- Hub of a driven wheel on an indoor robot; it carries a bonded polyurethane tread and must come off outward for service.
- Datum: face A, the end of a spacer on the shaft, against which the hub is clamped. Outboard is positive.
- Shaft: 11.97 mm diameter, ending at +15.5, with a 4 × 4 × 10 key from +2 to +12 that stands 1.5 mm out of it. An M5 screw with a 20 mm washer pulls from the end.
- Tread: bore 94.1 mm, 32 wide, its middle at −14, so that the load falls between the shaft's bearings.
- A fixed bearing housing of 40 mm diameter reaches to −2.
- Torque 3.7 N·m peak. Radial load about 120 N in use, 600 N if the robot heels onto one wheel.
- 300 a year, two a robot; wet floors.

The tread must run inboard of the face that holds the hub, around a housing that does not turn. That makes the hub a cup: a 94 mm rim with a 5 mm wall reaches 30 mm back over the housing, and a 6 mm web closes it at face A. Inside, the 84 mm bore leaves 22 mm round the housing.

A 28 mm boss runs outward to +16. It covers the whole key and ends 0.5 mm beyond the shaft, so the washer clamps the hub and not the shaft. At 3.7 N·m the key pushes with 617 N; on the 6 mm straight part of its flank, 1.5 mm high, that is 69 MPa, well within 6061-T6.

At 300 a year I turn it from bar in two chuckings, with cup and bore in the same one so that they run true. The keyway is broached last. Bare aluminium stands wet floors.

The model, in build123d:

```python
"""Wheel hub. A cup, so that the tread runs between the bearings. Outboard is +z, and face A lies at z = 74."""

from build123d import *

TRACK = 372
TREAD_W = 32
RIM_D = 94
GEAR_FACE = 126
WHEEL_MID = TRACK / 2 - GEAR_FACE
AXLE_D = 12
KEYWAYS = {3: (1.8, 1.4), 4: (2.5, 1.8)}  # DIN 6885: depth in the shaft, and in the hub
HUB_SPAN, HUB_BOSS, HUB_WEB, RIM_WALL = (74, 90), 28, 6, 5


def lathed(outline):
    with BuildPart() as solid:
        with BuildSketch(Plane.XZ):
            Polygon(*outline, align=None)
        revolve(axis=Axis.Z)
    return solid.part


def keyway(bore, key, length):
    with BuildPart() as slot:
        Box(key + 0.04, bore / 2 + KEYWAYS[key][1], length, align=(Align.CENTER, Align.MIN, Align.CENTER))
    return slot.part


RIM_SPAN = (WHEEL_MID - TREAD_W / 2, WHEEL_MID + TREAD_W / 2)
HUB_DISH = [(RIM_D / 2 - RIM_WALL, RIM_SPAN[0]), (RIM_D / 2 - RIM_WALL, HUB_SPAN[0] - 4), (RIM_D / 2 - RIM_WALL - 4, HUB_SPAN[0]), (AXLE_D / 2, HUB_SPAN[0])]
HUB_BACK = [(HUB_BOSS / 2 - 0.5, HUB_SPAN[1]), (HUB_BOSS / 2, HUB_SPAN[1] - 0.5), (HUB_BOSS / 2, HUB_SPAN[0] + HUB_WEB), (RIM_D / 2 - 2, HUB_SPAN[0] + HUB_WEB), (RIM_D / 2, HUB_SPAN[0] + HUB_WEB - 2)]
HUB_RIM = [(RIM_D / 2 - 0.5, RIM_SPAN[0]), (RIM_D / 2, RIM_SPAN[0] + 0.5)]

with BuildPart() as hub:
    add(lathed(HUB_DISH + [(AXLE_D / 2, HUB_SPAN[1])] + HUB_BACK + HUB_RIM[::-1]))
    add(keyway(AXLE_D, 4, 3 * HUB_SPAN[1]), mode=Mode.SUBTRACT)

result = hub.part
```
